This part closes the underside of a hand-held ducted drone, below four thin steering flaps. Heights are from the underside, radii from the duct axis.

- Its opening continues a duct wall of 29 to 29.85 mm radius that starts at 2.5 mm height.
- Flaps swing between, at 1.6 to 2.2 mm, but leave the duct wall free at 73.5° and every 90° on.
- A deck rests on it at 4.9 mm, with half collars of 5.5 mm bore round four screws at radius 41.4 mm, 64.7° and every 90° on.
- Screws are 1.6 × 8 mm with 3 × 1.3 mm heads, driven from below.
- Servo horns at 2.8 mm height and 40.5 mm radius, 39.9° and every 90° on, must not drop off.
- A 1 mm thick band sits on top at 11 mm and passes on 25 N of grip. Its outer radius is 47.5 mm, less 1 mm at 30° and every 60° on. Inside it, keep 90° (charging socket), 180° (static port), 270° (camera) and 296° (antenna) clear. At 270° the band's camera bezel, 15.4 mm across and centred at 13.5 mm height, dips 5.2 mm into this part, from 43.4 mm radius outward.
- 200 a year.

The shell has to hold a slot open for the flaps, carry the deck and centre the band, all at low mass. Laser-sintered PA12 does this in one piece with no mould. It is built lying flat, so the outlet stays round.

The skin is 0.85 mm thick. The outlet rim ends at 1.3 mm, 0.3 mm under the flaps. Four pillars, 2 × 0.8 mm, rise from it to 2.4 mm between the flaps, so the rim backs onto the duct wall before the slot can close.

Screw bosses of 5.2 mm meet the deck and fit its half collars with 0.15 mm of play. The heads sink into 3.4 mm counterbores and bear on 1.3 mm of nylon. A 1.6 mm peg stops 0.3 mm under each servo horn.

At the top a tongue 0.8 mm thick and 1.2 mm high stands inside the band and takes the grip. It is cut away at the four places that must stay clear. At 270° the cut runs on down through the skin, with 0.15 mm of play round the bezel.

The model, in FreeCAD:

```python
"""Lower shell. The cover under the flaps, whose inner rim is the duct's outlet"""

import math
import FreeCAD as App
import Part
from FreeCAD import Vector

OUTER_R = 47.5
HEIGHT = 33
SKIN = [(37.2, 0, 0), (39.3, 0.2, 0.1), (42.5, 1.2, 0.3), (45.1, 3.6, 0.7), (46.6, 7.2, 1), (47.2, 11, 1), (47.2, 14.5, 1),
        (46.9, 17.8, 1), (45.9, 21, 1), (44.3, 24, 0.9), (42.2, 26.6, 0.7), (39.7, 28.6, 0.3), (37.5, 29.6, 0.1), (35, 30.1, 0)]
FACET = (0, 0.05, 0.65, 1, 0.65, 0.05)  # share of the depth at every 10 degrees; a facet lies at 30, 90, 150 ...
FACET_DEPTH = 1
WALL, SKIN_T = 1, 0.85  # the band; this shell and the duct wall
BORE_R = 29
DUCT_R = BORE_R + SKIN_T
THIN = 0.8  # least wall of the sintered nylon
PLAY = 0.15  # on each side of a lap or slot
LEAD_IN = 0.3
SEAM_GAP = 0.1  # the pillars stop this far under the duct wall
WAIST_Z = 13.5
BAND_H = 5
BAND_Z0 = WAIST_Z - BAND_H / 2
LAP = 1.2
LAP_R = OUTER_R - WALL - PLAY
BEZEL_D = 15.4
BEZEL_BACK = 43.4
QUADRANTS = (45, 135, 225, 315)
FLAP_Z, FLAP_T, FLAP_GAP = 1.6, 0.6, 0.3
OUTLET_TOP, DUCT_Z = FLAP_Z - FLAP_GAP, FLAP_Z + FLAP_T + FLAP_GAP  # the slot between the lower shell's rim and the duct wall
PILLAR_AT, PILLAR_W = 28.5, 2  # midway between one flap's tip and the next one's hub
STOP_D = 1.6
HORN_Z = 2.8
SERVO_X, SERVO_OUT_Y = 40.3, -3.6
POST_XY = (39, 14)
BOSS_D = 5.2
SHELL_SCREW_D = 1.6
SHELL_SCREW_Z = 3.6
DECK_Z = 4.9
POWER_BAY = 90
CAMERA_BAY = 270
PORT_BAY = 180
PORT_W = 2.8
ANTENNA_AT = 296
ANTENNA_L = 16


def polar(radius, angle, z=0):
    return Vector(radius * math.cos(math.radians(angle)), radius * math.sin(math.radians(angle)), z)


def around(shape, angles, x=0, y=0, z=0):
    """Copies of a shape at the same place in each of the frames that are turned about the duct by these angles."""
    place = App.Placement(Vector(x, y, z), App.Rotation())
    turns = [App.Placement(Vector(0, 0, 0), App.Rotation(Vector(0, 0, 1), a)) for a in angles]
    return [shape.transformed((turn * place).toMatrix()) for turn in turns]


def outward(bay, x, z=WAIST_Z):
    """An upright frame in a bay, whose z axis points away from the duct."""
    turn = App.Rotation(Vector(0, 0, 1), bay + 90) * App.Rotation(Vector(1, 0, 0), 90)
    return App.Placement(polar(x, bay, z), turn)


def plan(radius, depth=FACET_DEPTH, start=0):
    """The ring's outline at one height: a circle with six shallow facets. It starts and ends at start * 10 degrees."""
    points = [polar(radius - depth * FACET[k % 6], 10 * k) for k in range(start, start + 37)]
    way = polar((radius - depth * FACET[start % 6]) * math.radians(10), 10 * start + 90)
    # poles of the cubic spline that passes the points at the parameters 0, 1, 2 ... 36
    poles = [points[0], points[0] + way * (1 / 3)] + points[1:-1] + [points[-1] - way * (1 / 3), points[-1]]
    for _ in range(40):
        for k in range(1, 36):
            before, after = poles[k], poles[k + 2]
            if k == 1:
                poles[k + 1] = (points[k] * 12 - before * 3 - after * 2) * (1 / 7)
            elif k == 35:
                poles[k + 1] = (points[k] * 12 - before * 2 - after * 3) * (1 / 7)
            else:
                poles[k + 1] = (points[k] * 6 - before - after) * (1 / 4)
    curve = Part.BSplineCurve()
    curve.buildFromPolesMultsKnots(poles, [4] + [1] * 35 + [4], [float(k) for k in range(37)], False, 3)
    return Part.Face(Part.Wire(curve.toShape()))


def hull(inset=0):
    """The ring's skin as one solid with its middle filled; with inset, the room inside a wall of that thickness."""
    sections = []
    for k, (r, z, depth) in enumerate(SKIN):
        before, after = SKIN[max(k - 1, 0)], SKIN[min(k + 1, len(SKIN) - 1)]
        along = Vector(after[0] - before[0], after[1] - before[1], 0).normalize()
        section = plan(r - inset * along.y, depth).translated(Vector(0, 0, z + inset * along.x))
        sections.append(section.OuterWire)
    return Part.makeLoft(sections, True, False, False, 8)


def lap(seam, way):
    """The tongue of a shell that stands inside the band, upward or downward from its seam; cut away at the socket, the antenna and the static port."""
    rings = []
    for radius, length in ((LAP_R, way * LAP), (LAP_R + 0.35, -way * LAP)):
        # the outlines start at 90 degrees, inside the gap for the socket
        outer = plan(radius, start=9).extrude(Vector(0, 0, length))
        inner = plan(LAP_R - THIN, start=9).extrude(Vector(0, 0, length))
        rings.append(outer.cut(inner).translated(Vector(0, 0, seam)))
    gap = Part.makeBox(8, ANTENNA_L + 2, 4 * LAP, Vector(-4, -(ANTENNA_L + 2) / 2, -2 * LAP))
    gaps = around(gap, [POWER_BAY, ANTENNA_AT], LAP_R, 0, seam)
    port_w = PORT_W + 2 * PLAY
    port = Part.makeBox(8, port_w, port_w, Vector(-4, -port_w / 2, 0))
    tongue = rings[0].cut(gaps).fuse(rings[1].cut(gaps))
    return tongue.cut(around(port, [PORT_BAY], LAP_R, 0, BAND_Z0)).removeSplitter()


# pillars that back the rim against the duct wall, screw bosses, and a keeper under each servo horn
pillar = Part.makeBox(0.5 + THIN, PILLAR_W, DUCT_Z - SEAM_GAP, Vector(0, -PILLAR_W / 2, 0))
boss = Part.makeCylinder(BOSS_D / 2, DECK_Z - LEAD_IN)
boss_tip = Part.makeCone(BOSS_D / 2, BOSS_D / 2 - LEAD_IN, LEAD_IN)
keeper = Part.makeCylinder(STOP_D / 2, HORN_Z - FLAP_GAP)

room = hull(SKIN_T).cut(Part.makeCylinder(DUCT_R, OUTLET_TOP))
room = room.cut(around(pillar, [q + PILLAR_AT for q in QUADRANTS], BORE_R - 0.5))
room = room.cut(around(boss, QUADRANTS, *POST_XY))
room = room.cut(around(boss_tip, QUADRANTS, *POST_XY, DECK_Z - LEAD_IN))
room = room.cut(around(keeper, QUADRANTS, SERVO_X, SERVO_OUT_Y))

below_band = Part.makeBox(4 * OUTER_R, 4 * OUTER_R, BAND_Z0 + 5, Vector(-2 * OUTER_R, -2 * OUTER_R, -5))
shell = hull().common(below_band)
shell = shell.cut(room)
shell = shell.cut(Part.makeCylinder(BORE_R, HEIGHT))
shell = shell.fuse(lap(BAND_Z0, 1)).removeSplitter()

bezel = Part.makeCylinder(BEZEL_D / 2 + PLAY, 8)
shell = shell.cut(bezel.transformed(outward(CAMERA_BAY, BEZEL_BACK - 0.5).toMatrix()))
shell = shell.cut(around(Part.makeCylinder(SHELL_SCREW_D / 2 + PLAY, DECK_Z), QUADRANTS, *POST_XY))
shell = shell.cut(around(Part.makeCylinder(BOSS_D / 2 - 0.9, SHELL_SCREW_Z), QUADRANTS, *POST_XY))

result = shell
Part.show(result)
```
